All the outlets of an open acid and rinse tank are in its rear wall, which is this part.

- Datums: the tank's underside, its middle, and the wall's wetted face.
- Two side walls, 25.4 mm thick and 762 mm apart inside, end against the wetted face. So does the floor, whose top is 25.4 mm up.
- A fixed deck 787.4 mm up must never be touched.
- Two bought threaded couplings, 57 mm in diameter and 33 mm long, take the pipes, whose bore is 32.5 mm. The drain is at the middle, 57.1 mm up. The rinse overflow is 343 mm to the left, seen from the front, and 730.1 mm up.
- The drain coupling's seal must not run into the floor's joint.
- At most 12 litres may stay in the drained tank.
- Dilute sulphuric acid, 15 to 50 °C, density up to 1.2, at times brim-full.
- Yearly quantity: 20.

The drain wants to be as low as possible, and the floor's weld wants room. The drain hole's lower edge is 3 mm above the floor, which is close. So the coupling sits 4 mm back from the wetted face, and its inner weld bead lies in that recess, clear of the floor's seam. The pipe's bore starts 15.5 mm above the floor, which leaves 762² × 15.5 = 9 litres.

Both holes are 57.4 mm, giving the 57 mm couplings 0.2 mm all round before welding.

The plate is polypropylene, which takes the acid and welds to couplings and walls of the same plastic. I rout it 25.4 mm thick. A strip two thirds of the way down, clear of both holes, sees 0.00593 × 762² / 12 = 287 N·mm per mm, or 2.7 MPa. I allow 3.5 at welds.

At 812.8 mm wide it covers the ends of both side walls. It is 781.4 mm high, 6 mm short of the deck, and grows 4.1 mm from 15 to 50 °C.

CAD program (build123d, mm):

```python
"""Tank rear. It lies on its wetted face, z = 0, with its underside on y = 0 and its left, seen from the front, toward +x.

Constants in _Z are heights above the underside of the whole bench; those in _Y are from the bench's middle, with this tank's middle at -TANK_Y.
"""

from collections import namedtuple
from build123d import *

ON_EDGE = (Align.CENTER, Align.MIN)
SHEET = 12.7
EASE = 5
DECK_Z = 927
UNDER_DECK = DECK_Z - SHEET
TANK = 762
TANK_Y = 457
TANK_WALL = 25.4
RIM_GAP = 6  # the tank ends clear of the deck: room to grow when warm, and a weir if overfilled
BATH_Z, TANK_H = UNDER_DECK - TANK, TANK - RIM_GAP  # top of the tank's floor, and the height of the walls above it
TANK_Z = BATH_Z - TANK_WALL
Boss = namedtuple("Boss", "d length sunk")  # sunk: behind the wetted face, so that the inner bead lies clear of the floor's seam
TANK_BOSS = Boss(57, 33, 4)
BOSS_PLAY = 0.4
DRAIN_Z = 184
OVERFLOW_Y, OVERFLOW_Z = -114, 857


def panel(width, height, thickness=SHEET, holes=(), align=ON_EDGE, eased_ends=False):
    with BuildPart() as p:
        with BuildSketch():
            Rectangle(width, height, align=align)
        extrude(amount=thickness)
        if eased_ends:
            fillet(p.edges().group_by(Axis.Z)[-1].filter_by(Axis.Y), EASE)
        for d, places in holes:
            with Locations(*places):
                Hole(d / 2)
    return p.part


ports = [(0, DRAIN_Z - TANK_Z), (OVERFLOW_Y + TANK_Y, OVERFLOW_Z - TANK_Z)]

result = panel(TANK + 2 * TANK_WALL, TANK_H + TANK_WALL, TANK_WALL, [(TANK_BOSS.d + BOSS_PLAY, ports)])
```
